- For drawing a slide-in power supply out of its connector: 67 N at each swap, with jerks of 150 N.
- It seats on two flat steel ears, 11 mm wide, in one plane. Each has a tapped M3 hole; the holes are 43.4 apart.
- The M3 pan-head screws, heads 5.6 in diameter, are driven from the front, square to the ears.
- A fan blows in between the ears, so the middle stays open.
- Nothing may reach more than 34 mm in front of the ears.
- Indoor racks, flame-retardant plastic, 50,000 a year.

Fan air and fingers both want an open loop, so the handle is a U, moulded in PA6-GF30 V0. It reaches 30 mm from the ears, inside the 34 allowed, and leaves about 30 mm between the legs, less in the rounded corners, which is tight for two fingers.

The screws lie on the line of the legs' outer faces. A 6.2 mm groove down the outside of each leg lets the head and the driver pass to a foot 3 mm thick and 9.2 across. The groove also keeps the leg from becoming a thick lump that would sink.

The grip is 4.6 x 9.4 with its edges rounded by 2.1. Taken as a bar on two supports, 150 N gives 150 x 43.4 / 4 / 26 = 63 MPa, which I accept for this glass-filled nylon.

The mould parts through the middle of the 9.4 mm width, with 1.5 degrees of draft each way. The grooves and screw holes run across that pull, so a slide forms them, and the grooves widen toward the front to release it.

The part in CadQuery (millimetres):

```python
"""Handle. About the middle between its feet; it reaches toward -y."""

import cadquery as cq

EAR_Y = -5.5
HANDLE_SPAN = 43.4
HANDLE_FRONT = -35.5
HANDLE_R = 16
LEG_T = 6
LEG_LEAN = 2
GRIP_T, GRIP_H, FOOT_D, FOOT_T, GROOVE_D, SCREW_HOLE = 4.6, 9.4, 9.2, 3, 6.2, 3.4


def across(y):
    """The x-z plane at y; it faces the front."""
    return cq.Workplane("XZ", origin=(0, y, 0))


front, root = HANDLE_FRONT - EAR_Y, HANDLE_SPAN / 2
inner = root - LEG_T
inner_front = front + GRIP_T

profile = (
    cq.Sketch()
    .polygon(
        [
            (-root, 2),
            (LEG_LEAN - root, front),
            (root - LEG_LEAN, front),
            (root, 2),
            (inner, 2),
            (inner - 0.7, inner_front),
            (0.7 - inner, inner_front),
            (-inner, 2),
            (-root, 2),
        ]
    )
    .vertices("<Y")
    .fillet(HANDLE_R)
    .reset()
    .vertices(cq.selectors.BoxSelector((-inner, inner_front - 0.1, -1), (inner, inner_front + 0.1, 1)))
    .fillet(HANDLE_R - GRIP_T)
    .reset()
)

handle = (
    cq.Workplane("XY")
    .placeSketch(profile)
    .extrude(GRIP_H / 2, taper=1.5)
    .faces(">Z")
    .edges()
    .filter(lambda e: e.Center().y < 1)
    .fillet(2.1)
)
behind = cq.Workplane("XY").box(2 * HANDLE_SPAN, 10, 4 * GRIP_H, centered=(True, False, True))
handle = handle.cut(behind).mirror("XY", union=True)

feet = [(-root, 0), (root, 0)]
handle = handle.union(across(0).pushPoints(feet).circle(FOOT_D / 2).extrude(FOOT_T))
handle = handle.cut(across(-FOOT_T).pushPoints(feet).circle(GROOVE_D / 2).extrude(-front, taper=-0.6))
handle = handle.cut(across(0).pushPoints(feet).circle(SCREW_HOLE / 2).extrude(FOOT_T))

result = handle
```
